This body carries a rotary table's dial and drive and holds its oil, which stands 70 mm high. Heights are from the frame, places from the dial's vertical axis.
- Frame: four M12 at ±135, 135 in front and 200 behind; 8 mm dowels at ±112, 200 behind.
- Dial: thrust bearing 250 x 274 seated at 140; seal 310 outside, seated at 151.5; radial bearing, 90 bore, from 127 to 153 on a fixed post. A flange sits on the post at 174, with four M8 and two 8 mm dowels on 74. Cables need 56 through it.
- Dial rollers sweep radii 87 to 123, their studs down to 104.7.
- Cam, 100 across: axis crosswise, 101 behind, 75 high. Its right bearing is 62 outside, under a cap at 167 right, held by three M5 on 80, one of them straight above the axis.
- Two gear shafts: inner bearings 42 x 12, from 142 to 130 left; axes 20 behind, 79 high, and 40 in front, 82 high. A cover closes the left at 202, over a 118 mm gear on the cam's axis. It takes six M8, 17 and 147 high, at 97 in front, 45 behind and 167 behind; its 8 mm dowels are 101 in front, 36 high, and 148 behind, 151 high.

Loads: dial 15 kN down, 13 kN sideways, 2,000 Nm tilt; post 18 kN down. We make 200 a year.

The body needs closed rooms for oil, cam and gears around a stiff post, and 200 a year pays for a pattern. So it is sand cast in iron with a core, with 1° of draft, walls near 13 mm and a 20 mm floor. Base, rim, gear face and bearing boss carry 2 to 6 mm of stock, as the draft runs.

The post is a hollow column, 96 mm outside, so cables stay out of the oil. A 13 kN side load acts 40 mm above the webs and bends it at only about 7 MPa; stiffness matters more. Four 13 mm webs therefore tie it to the walls, two sideways and two forwards. They end at 100 mm, under the studs at 104.7. Behind the column there is no room for one: the cam passes 3 mm away. Openings at the floor let oil through the webs.

The rim bores step down to the thrust seat and are turned in one line with the post. The price of the low build is a wall of about 5 mm between gear room and rim bore.

The part in build123d (millimetres):

```python
"""Housing."""

import math
from collections import namedtuple
from build123d import *

Round = namedtuple("Round", "start outside inside edge", defaults=((), 0.5))
Step = namedtuple("Step", "d end first last", defaults=(None, None))  # a step with chamfers of its own: (across, along)
Gear = namedtuple("Gear", "module teeth backlash", defaults=(0.04,))  # hobbed to size and nitrided, in place of ground teeth


def polar(d, *angles, at=(0, 0)):
    return [(at[0] + d / 2 * math.cos(math.radians(a)), at[1] + d / 2 * math.sin(math.radians(a))) for a in angles]


def pitch_d(gear):
    return gear.module * gear.teeth


def lead_in(length):
    return length * math.tan(math.radians(30)), length


CORNERS = (45, 135, 225, 315)
DRAFT, STOCK = 1, 3  # castings
EDGE_BREAK, HOLE_BREAK = 0.5, 0.25  # chamfers on cut edges that a hand meets
PITCH = {4: 0.7, 5: 0.8, 6: 1, 8: 1.25, 10: 1.5}
INPUT_PINION, LAY_GEAR, LAY_PINION, CAM_GEAR = Gear(1.5, 24), Gear(1.5, 56), Gear(2, 24), Gear(2, 57)
CAM_Y = 101
CAM_Z = 75
INPUT_Z = 82
FIRST_CENTRES = (pitch_d(INPUT_PINION) + pitch_d(LAY_GEAR)) / 2
SECOND_CENTRES = (pitch_d(LAY_PINION) + pitch_d(CAM_GEAR)) / 2
TRAIN_SLOPE = math.degrees(math.asin((CAM_Z - INPUT_Z) / (FIRST_CENTRES + SECOND_CENTRES)))
CAM_AXIS = (CAM_Y, CAM_Z)
[LAY_AXIS] = polar(2 * SECOND_CENTRES, 180 + TRAIN_SLOPE, at=CAM_AXIS)
[INPUT_AXIS] = polar(2 * FIRST_CENTRES, 180 + TRAIN_SLOPE, at=LAY_AXIS)
FLAT, FACET, DECK, RIM_TOP, RIM_D, WALL = 166, 72, 160, 167, 323, 13
GEAR_FACE, GEAR_FRONT, BACK, NOOK_X, NOOK_Y, REAR_FACET = -202, -113, 184, 120, 124, 58
BOSS_FACE, BOSS_W, BOSS_TOP, CAM_SEAT_DEPTH, FLANGE_TAP_DEPTH = 167, 98, 123, 70, 15
BASE_W, BASE_L, BASE_Y, FOOT_H, FOOT_CORNER = 320, 385, 32.5, 18, 20
FOOT_HOLES = [(x, y) for x in (-135, 135) for y in (-135, 200)]
FOOT_DOWELS = [(112, 200), (-112, 200)]  # 8 H7
FOOT_HOLE, FOOT_SPOT, DOWEL, DOWEL_SPOT, SPOT_Z, SPOT_BREAK = 14, 23, 8, 13, 15, 0.8
FLOOR, CEILING, THROAT, COLUMN_D, CABLE_ROOM, CABLE_BORE = 20, 129, 255, 96, 75, 56  # inside
WEB, WEB_TOP, CROSS_WEB_Y, FRONT_WEB_X, OIL_WAY, OIL_WAY_R = 13, 100, -10, 24, 30, 95  # webs tie the column to the walls
BEARING_WALL, WALL_BACK, CAM_WINDOW = -142, -126, 106
GEAR_ROOM, GEAR_ROOM_AT = (258, 126, 30), (37, CAM_Z)
BREATHER, BREATHER_SPOT, BREATHER_Z, BREATHER_DEPTH = (-160, 157), 17, 158.5, 37
MAIN_THRUST = (250, 274, 5)
RADIAL = (90, 120, 26)
BALL = (20, 42, 12)
TAPER = (30, 62, 17.25)
RIM_SEAL = (285, 310, 15)
MAIN_THRUST_Z = 140
RIM_SEAL_Z = 151.5
COLUMN_TOP = 174
RIM_BORES = [(RIM_SEAL[1], RIM_SEAL_Z), (287, 143), (MAIN_THRUST[1] + 0.3, MAIN_THRUST_Z)]
SEAT_LEAD = 1
BALL_SHOULDER = 36
DIAL_UNDER = 127
RADIAL_TOP = DIAL_UNDER + RADIAL[2]
DOWEL_DEPTH = 14
COLUMN = Round(DIAL_UNDER, [(RADIAL[0] + 0.05, RADIAL_TOP), (RADIAL[0] - 0.1, COLUMN_TOP)], edge=0)
COLUMN_CIRCLE = 74
COLUMN_SCREWS, COLUMN_DOWELS = polar(COLUMN_CIRCLE, *CORNERS), polar(COLUMN_CIRCLE, 0, 180)
M8_DEPTH = 20
CAM_HALF = 55
ENCODER_CIRCLE = 80
LEAD_IN = 2
ENCODER_SCREWS = (90, 210, 330)
COVER_SCREWS = [(y, z) for y in (-97, 45, 167) for z in (17, 147)]  # four of them stand round the cam's bearing
COVER_BOSSES, COVER_BOSS_D = COVER_SCREWS[2:4], 24
COVER_DOWELS = [(-101, 36), (148, 151)]
DOWN = (Align.CENTER, Align.CENTER, Align.MAX)


def contour(start, steps, edge, side=1):
    """Corners (r, z) of a row of steps, outside or (side -1) inside. No chamfer is higher than its step."""
    points, radii = [], [-math.inf, *[side * step[0] / 2 for step in steps], -math.inf]
    for k, (d, end, first, last) in enumerate(Step(*step) for step in steps):
        for z, way, (across, along) in ((start, 1, first or (edge, edge)), (end, -1, last or (edge, edge))):
            rise = radii[k + 1] - radii[k + 1 - way]
            points += [(d / 2 - side * min(across, rise), z), (d / 2, z + way * along)][::way] if rise > 0 else [(d / 2, z)]
        start = end
    return list(dict.fromkeys((round(r, 6), round(z, 6)) for r, z in points))


def revolved(*points):
    with BuildPart() as body:
        with BuildSketch(Plane.XZ):
            Polygon(*points, align=None)
        revolve(axis=Axis.Z)
    return body.part


def turned(shape):
    inside = contour(shape.start, shape.inside, shape.edge, -1) or [(0, shape.start), (0, shape.outside[-1][1])]
    return revolved(*contour(shape.start, shape.outside, shape.edge), *reversed(inside))


def ring(bore, d, height, z=0):
    return revolved((bore / 2, z), (d / 2, z), (d / 2, z + height), (bore / 2, z + height))


def blind_holes(plane, places, d, depth, tapped=True):
    """Tapped or reamed holes, with the drill's run-out and point under them."""
    r, end = ((d - PITCH[d]) / 2, depth + 3 * PITCH[d]) if tapped else (d / 2 - 0.1, depth + 1.5)
    hole = revolved((0, 0), (d / 2, 0), (d / 2, -depth), (r, -depth), (r, -end), (0, -end - 0.6 * r))
    with Locations(*[plane.location * Pos(*at) for at in places]):
        add(hole, mode=Mode.SUBTRACT)


def bores(plane, places, d, depth):
    with Locations(*[plane.location * Pos(*at) for at in places]):
        Cylinder(d / 2, depth, align=DOWN, mode=Mode.SUBTRACT)


def mouths(plane, places, d, depth=SEAT_LEAD):
    """The lead-in of bores that take a bearing or a seal."""
    with Locations(*[plane.location * Pos(*at) for at in places]):
        Cone(d / 2, d / 2 + lead_in(depth)[0], depth, align=DOWN, mode=Mode.SUBTRACT)


def break_outlines(*faces):
    chamfer([edge for face in faces for edge in face.outer_wire().edges()], EDGE_BREAK)


def break_holes(face, largest):
    chamfer([edge for edge in face.edges().filter_by(GeomType.CIRCLE) if edge.is_closed and 2 * edge.radius < largest + 0.1], HOLE_BREAK)


def housing_casting():
    """The outside as cast, with stock on base, rim, gear face and bearing boss."""
    with BuildPart() as body:
        with BuildSketch(Plane.XY.offset(-STOCK)):
            Polygon((-FACET, -FLAT), (FACET, -FLAT), (FLAT, -FACET), (FLAT, REAR_FACET), (NOOK_X, NOOK_Y), (NOOK_X, BACK),
                    (GEAR_FACE - 2 * STOCK, BACK), (GEAR_FACE - 2 * STOCK, GEAR_FRONT), (-FACET - FLAT - GEAR_FRONT, GEAR_FRONT), align=None)
        prism = extrude(amount=RIM_TOP + 2 * STOCK, taper=DRAFT)
        split(bisect_by=Plane.XY.offset(DECK), keep=Keep.BOTTOM)
        fillet([e for e in body.edges() if e.center().Z > 0 and e.center().X > GEAR_FACE], 4)
    with BuildPart() as rim:
        with BuildSketch(Plane.XZ) as section:
            Polygon((0, DECK - 6), (RIM_D / 2 + 4, DECK - 6), (RIM_D / 2 + 3.8, DECK - 0.2), (RIM_D / 2 + 0.2, DECK + 1),
                    (RIM_D / 2, RIM_TOP + STOCK), (0, RIM_TOP + STOCK), align=None)
            fillet(section.vertices().group_by(Axis.Y)[-2], 4)
        revolve(axis=Axis.Z)
        add(prism, mode=Mode.INTERSECT)
    with BuildPart() as feet:
        with BuildSketch(Plane.XY.offset(-STOCK)) as base:
            with Locations((0, BASE_Y)):
                Rectangle(BASE_W, BASE_L)
            chamfer(base.vertices(), FOOT_CORNER)
        extrude(amount=FOOT_H + STOCK, taper=2 * DRAFT)
        fillet([e for e in feet.edges() if e.center().Z > 0], 3)
    with BuildPart() as boss:
        with BuildSketch(Plane.XY.offset(-STOCK)):
            with Locations((BOSS_FACE + 1.5 * STOCK, CAM_Y)):
                Rectangle(70, BOSS_W, align=(Align.MAX, Align.CENTER))
        extrude(amount=BOSS_TOP + STOCK, taper=DRAFT)
        fillet(boss.edges().filter_by(Axis.X).group_by(Axis.Z)[-1], 8)
    with BuildPart() as casting:
        add([body.part, feet.part])
        fillet([e for e in new_edges(body.part, feet.part, combined=casting.part) if e.center().Z > 0], 4)
        bare = casting.part
        add(boss.part)
        fillet([e for e in new_edges(bare, boss.part, combined=casting.part) if e.center().Z > FOOT_H + 5], 3)
        add(rim.part)
    return casting.part


def housing_rooms():
    """The cored rooms: oil bath round the column and its webs, gear room, and the holes that the camshaft passes"""
    flat, facet = FLAT - WALL - 1, FACET - 5
    with BuildPart() as rooms:
        with BuildSketch(Plane.XY.offset(FLOOR)) as bath:
            Polygon((-facet, -flat), (facet, -flat), (flat, -facet), (flat, REAR_FACET - 4), (NOOK_X - WALL, NOOK_Y - 4),
                    (NOOK_X - WALL, BACK - WALL - 1), (WALL_BACK, BACK - WALL - 1), (WALL_BACK, -facet - flat - WALL_BACK), align=None)
            fillet(bath.vertices(), 10)
            Circle(COLUMN_D / 2, mode=Mode.SUBTRACT)
        extrude(amount=CEILING - FLOOR)
        with BuildSketch():
            with Locations((0, CROSS_WEB_Y)):
                Rectangle(2 * FLAT, WEB)
            with Locations((-FRONT_WEB_X, -FLAT / 2), (FRONT_WEB_X, -FLAT / 2)):
                Rectangle(WEB, FLAT)
        extrude(amount=WEB_TOP, mode=Mode.SUBTRACT)
        fillet([e for e in rooms.edges().filter_by_position(Axis.Z, WEB_TOP - 0.1, WEB_TOP + 0.1) if e.length > 3 * WEB], 4)
        fillet([e for e in rooms.edges().filter_by_position(Axis.Z, FLOOR + 1, WEB_TOP + 1) if e.length < WEB_TOP - FLOOR], 5)
        fillet(rooms.edges().group_by(Axis.Z)[0] + rooms.faces().sort_by(Axis.Z)[-1].outer_wire().edges(), 4)
        with BuildSketch(Plane.XZ) as oil_way:
            with Locations((OIL_WAY_R, FLOOR)):
                Rectangle(OIL_WAY, 20, align=(Align.CENTER, Align.MIN))
            fillet(oil_way.vertices().group_by(Axis.Y)[-1], 8)
        revolve(axis=Axis.Z)
        add(ring(COLUMN_D, THROAT, COLUMN_TOP + STOCK - CEILING + 6, CEILING - 6))
        with BuildSketch(Plane.YZ.offset(BEARING_WALL)) as gear_room:
            with Locations(GEAR_ROOM_AT):
                RectangleRounded(*GEAR_ROOM)
            with Locations(*COVER_BOSSES):
                Circle(COVER_BOSS_D / 2, mode=Mode.SUBTRACT)
            fillet([v for v in gear_room.vertices(Select.LAST) if abs(v.Y - GEAR_ROOM_AT[1]) > GEAR_ROOM[1] / 2 - 1], 4)
        extrude(amount=GEAR_FACE - 3 * STOCK - BEARING_WALL)
        fillet(rooms.edges().filter_by_position(Axis.X, BEARING_WALL - 0.1, BEARING_WALL + 0.1), 4)
        with BuildSketch(Plane.YZ.offset(BEARING_WALL)):
            with Locations(CAM_AXIS):
                Circle(CAM_WINDOW / 2)
        extrude(amount=25)
        with BuildSketch(Plane.YZ.offset(CAM_HALF)):
            with Locations(CAM_AXIS):
                Circle(TAPER[1] / 2 - STOCK)
        extrude(amount=BOSS_FACE + 2 * STOCK - CAM_HALF)
        add(revolved((0, -STOCK), (CABLE_ROOM / 2, -STOCK), (CABLE_ROOM / 2, WEB_TOP - 25), (CABLE_BORE / 2 - STOCK, WEB_TOP),
                     (CABLE_BORE / 2 - STOCK, COLUMN_TOP + STOCK), (0, COLUMN_TOP + STOCK)))
    return rooms.part


gear_face, column_top = Plane.YZ.offset(GEAR_FACE), Plane.XY.offset(COLUMN_TOP)
with BuildPart() as housing:
    add(housing_casting())
    with Locations((GEAR_FACE, BASE_Y, 0)):
        Box(BOSS_FACE - GEAR_FACE, 2 * BASE_L, RIM_TOP, align=(Align.MIN, Align.CENTER, Align.MIN), mode=Mode.INTERSECT)
    break_outlines(*[housing.faces().sort_by(axis)[end] for axis in (Axis.X, Axis.Z) for end in (0, -1)])
    add(housing_rooms(), mode=Mode.SUBTRACT)
    for d, floor in [*RIM_BORES, (COLUMN_D + 10, DIAL_UNDER)]:
        bores(Plane.XY.offset(RIM_TOP), [(0, 0)], d, RIM_TOP - floor)
    mouths(Plane.XY.offset(RIM_TOP), [(0, 0)], RIM_SEAL[1])
    add(turned(COLUMN))
    bores(column_top, [(0, 0)], CABLE_BORE, COLUMN_TOP)
    blind_holes(column_top, COLUMN_SCREWS, 8, M8_DEPTH)
    blind_holes(column_top, COLUMN_DOWELS, DOWEL, DOWEL_DEPTH, tapped=False)
    for places, d, spot in ((FOOT_HOLES, FOOT_HOLE, FOOT_SPOT), (FOOT_DOWELS, DOWEL, DOWEL_SPOT)):
        bores(Plane.XY.offset(FOOT_H), places, d, FOOT_H)
        bores(Plane.XY.offset(FOOT_H), places, spot, FOOT_H - SPOT_Z)
        with Locations(*[(*at, FOOT_H) for at in places]):
            Cone(0, spot / 2 + SPOT_BREAK, 0.6 * (spot / 2 + SPOT_BREAK), align=DOWN, mode=Mode.SUBTRACT)
    bores(Plane.XY.offset(BREATHER_Z), [BREATHER], 10, BREATHER_DEPTH)
    bores(Plane.XY.offset(DECK), [BREATHER], BREATHER_SPOT, DECK - BREATHER_Z)
    bores(Plane.YZ.offset(BOSS_FACE), [CAM_AXIS], TAPER[1], CAM_SEAT_DEPTH)
    mouths(Plane.YZ.offset(BOSS_FACE), [CAM_AXIS], TAPER[1], LEAD_IN)
    blind_holes(Plane.YZ.offset(BOSS_FACE), polar(ENCODER_CIRCLE, *ENCODER_SCREWS, at=CAM_AXIS), 5, FLANGE_TAP_DEPTH)
    bores(Plane.YZ.offset(BEARING_WALL + BALL[2]), [INPUT_AXIS, LAY_AXIS], BALL[1], BALL[2])
    bores(Plane.YZ.offset(WALL_BACK), [INPUT_AXIS, LAY_AXIS], BALL_SHOULDER, BALL[2])
    outward = Plane(gear_face.origin, x_dir=(0, 0, 1), z_dir=(-1, 0, 0))
    mouths(outward.offset(GEAR_FACE - BEARING_WALL), [INPUT_AXIS[::-1], LAY_AXIS[::-1]], BALL[1])
    blind_holes(outward, [(z, y) for y, z in COVER_SCREWS], 8, M8_DEPTH)
    blind_holes(outward, [(z, y) for y, z in COVER_DOWELS], DOWEL, DOWEL_DEPTH, tapped=False)
    break_holes(housing.faces().sort_by(Axis.Z)[0], CABLE_ROOM)

result = housing.part
```
